Cross beams tie the two girders of a battery rail cart and carry its deck. Two of them stand over the battery, whose charging gas must pass through. Design their upright plate; its bottom flange exists. Datum: the deck's underside at the centreline.

- Girder faces at ±668. The girders' top flanges overhang them inward by 30 mm, 12.7 thick, right under the deck.
- Bottom flange: its upper face 255.9 below the deck.
- Deck ribs, 12.7 x 101.6, run through at 0 and ±335.
- A 50.8 mm conduit runs through at +600, 107.3 deep, and is welded in.
- Gas: EN 62485-3 asks for 92 cm2 of free area. Gas gathers right under the deck, in each field between ribs and girders.
- Load: 10 kN spread along the deck, and 2 kN hung at each of ±320.
- 120 a year.

Hydrogen rises, so holes lower down would leave a pocket of gas under the deck. The vents are therefore notches in the top edge, 130 x 20 mm with rounded ends, one in each of the four fields. Each passes 24.3 cm2, 97 cm2 together.

The plate is 7.94 mm S235, laser cut, 1,336 x 256 mm. Its ribs' notches have 0.3 mm of play and leave 154 mm of height. The load bends the middle with 10 x 1.336 / 8 + 2 x 0.348 = 2.4 kN m. Even without deck and flange, that remaining strip would see 2.4 million / (7.94 x 154² / 6) = 76 MPa.

The top corners are cut off by 50 mm to clear the girders' flanges and their welds. The conduit's hole is 51.1 mm. There is also a 40 mm hole at +295, 147 mm below the deck.

The part in OpenSCAD (millimetres):

```openscad
/* Vented web. Over the battery. The plain web ahead of it has no vents, but keeps the gas from the motor only once its cut-off top corners are closed:
beside the girders' flanges, each leaves 8.7 cm2 open right under the deck */

$fn = 96;

WEB = 7.94;
HEAVY = 12.7;
DECK_TOP = 620;
UNDER = DECK_TOP - HEAVY;
VENT_YS = [-500, -168, 168, 500];  // 97 cm2 right under the deck let the charging gas out, where EN 62485-3 asks 92
VENT_L = 130;
VENT_H = 20;
GAUGE = 1435;
SIDE_PLAY = 11;
FLANGE_D = 410;
WHEEL_W = 104;
FLANGE_W = 24;
TRACK = (GAUGE - SIDE_PLAY) / 2 - FLANGE_W + WHEEL_W / 2;
AXLE_Z = FLANGE_D / 2;
PAD_FACE = 103;
GIRDER_HALF = 72;
WEB_IN = TRACK - GIRDER_HALF;
PAD_T = 18;
ARCH_FACE = PAD_FACE + PAD_T;
ARCH_Z = AXLE_Z + ARCH_FACE + HEAVY;
COPE = 50;
BEAM_Z = ARCH_Z;
DECK_RIB_H = 101.6;
DECK_RIB_YS = [-335, 0, 335];
NOTCH_PLAY = 0.3;
CONDUIT_D = 50.8;
CONDUIT_Y = 600;
WAY_Z = 500;
BUSH_Y = 295;
BUSH_Z = 460;
BUSH_HOLE = 40;
eps = 0.01;

// Notches for the charging gas, in an edge that meets the deck.
module vents(ys) {
    for (y = ys)
        hull()
            for (side = [-1, 1])
                translate([y + side * (VENT_L / 2 - VENT_H), 0])
                    circle(r = VENT_H);
}

// Notched for the deck ribs, with ways for the conduit and a cable bush, whose hole stays empty over the battery
module beam_web_outline() {
    depth = UNDER - BEAM_Z - HEAVY;
    notch_w = HEAVY + NOTCH_PLAY;
    notch_h = DECK_RIB_H + NOTCH_PLAY;

    difference() {
        polygon([
            [-WEB_IN, -depth],
            [WEB_IN, -depth],
            [WEB_IN, -COPE],
            [WEB_IN - COPE, 0],
            [-WEB_IN + COPE, 0],
            [-WEB_IN, -COPE]
        ]);
        for (y = DECK_RIB_YS)
            translate([y - notch_w / 2, -notch_h])
                square([notch_w, notch_h + eps]);
        translate([CONDUIT_Y, WAY_Z - UNDER])
            circle(d = CONDUIT_D + NOTCH_PLAY);
        translate([BUSH_Y, BUSH_Z - UNDER])
            circle(d = BUSH_HOLE);
    }
}

linear_extrude(height = WEB)
    difference() {
        beam_web_outline();
        vents(VENT_YS);
    }
```
